Two small mirrors fold a laser beam through 90° each, and each needs a carrier that can be tilted a few degrees and then locked for good. The mirror is 25 mm across and 3 thick; its centre is the datum. Behind the carrier stands a flat post, 42 mm wide and 10 thick, with a 4 mm hole on the mirror's axis in which a 6 mm steel ball sits, and three 3.4 mm holes on a 33 mm circle round it, one of them straight up. The post's face lies 13.5 mm behind the mirror's face, and the bed below is 35 mm from the axis. Loads are only the adjusting forces. The yearly need is 120.

The ball gives the tilt a fixed centre, so the plate needs only a matching seat and something to pull it back onto the ball. It is a disc of 6061, turned to 42 mm, the width of the post, and 8 mm thick.

A 4 mm hole through the middle seats the ball at the back. With equal seats on both sides of the 6 mm ball, the gap to the post is √(6² - 4²) = 4.5 mm, which is the room to tilt. Three M3 threads go through the plate on the 33 mm circle. Screws from behind the post pull there, so setting and locking use the same three screws. One turn moves 0.5 mm at 16.5 mm from the centre, about 1.7°.

The screws lean with the plate, and the post's 3.4 mm holes are too tight for that. With 0.2 mm of play on each side the screws touch them at the post's back, 12.2 mm behind the ball's centre, at only 0.9°, short of the few degrees asked. The post's designer is therefore asked to open the three holes to 4.5 mm. That gives 0.75 mm of play, and arctan(0.75 / 12.2) is about 3.5° each way. An M3 washer goes under each screw head, so that a head that stands off centre doesn't slip into the wider hole. The plate's own threads stay M3.

In front, a recess 25.2 wide and 2 deep centres the mirror for bonding and leaves 1 mm of it standing out. Between recess and threads 2.4 mm of metal remains.

CAD program (build123d, mm):

```python
"""Mirror plate. Tilts on a ball; three screws set and lock it.

The origin is the middle of the plate's front face, 1 mm behind the mirror's face; +Z points out of the mirror, +Y up.
"""

import math
from collections import namedtuple
from build123d import *

Z = Vector(0, 0, 1)
UP, DOWN = (Align.CENTER, Align.CENTER, Align.MIN), (Align.CENTER, Align.CENTER, Align.MAX)
PITCH = {3: 0.5, 4: 0.7, 5: 0.8, 6: 1, 8: 1.25, 12: 1.75, 16: 2}  # ISO metric coarse
LEAD_IN = 0.4
FOLD_MIRROR_D = 25
PLATE_D = 42
PLATE_T = 8
PLATE_RECESS = 2
PLATE_RECESS_D = FOLD_MIRROR_D + 0.2
PLATE_PCD = 33
PIVOT_SEAT = 4
Drilling = namedtuple("Drilling", "at along d depth tap thread pitch sink", defaults=(0, 0, 0, 0))


def tapped(at, along, size, thread, through=False, pitch=None):
    """A blind thread is drilled three pitches deeper."""
    pitch = pitch or PITCH[size]
    return Drilling(Vector(at), along, round(size - pitch, 1 if size <= 13 else 2), thread + (0 if through else 3 * pitch), size, thread, pitch)


def at(origin, z=Z, x=None):
    return Location(Plane(origin=origin, x_dir=x, z_dir=z))


def drill(holes):
    for hole in holes:
        with Locations(at(hole.at, hole.along)):
            Cylinder(hole.d / 2, hole.depth, align=UP, mode=Mode.SUBTRACT)
            if hole.tap:
                Cylinder(hole.tap / 2, hole.thread, align=UP, mode=Mode.SUBTRACT)
            if hole.sink:
                Cone(hole.sink / 2, hole.d / 2, (hole.sink - hole.d) / 2, align=UP, mode=Mode.SUBTRACT)


def on_circle(diameter, count, start=0):
    return [(diameter / 2 * math.cos(a), diameter / 2 * math.sin(a)) for a in (math.radians(start + 360 * k / count) for k in range(count))]


ADJUSTERS = on_circle(PLATE_PCD, 3, 90)
MIRROR_PLATE_HOLES = [tapped(p, -Z, 3, PLATE_T, True) for p in ADJUSTERS]

with BuildPart() as disc:
    Cylinder(PLATE_D / 2, PLATE_T, align=DOWN)
    chamfer(disc.edges().filter_by(GeomType.CIRCLE), LEAD_IN)
    CounterBoreHole(PIVOT_SEAT / 2, PLATE_RECESS_D / 2, PLATE_RECESS)
    drill(MIRROR_PLATE_HOLES)

result = disc.part
```
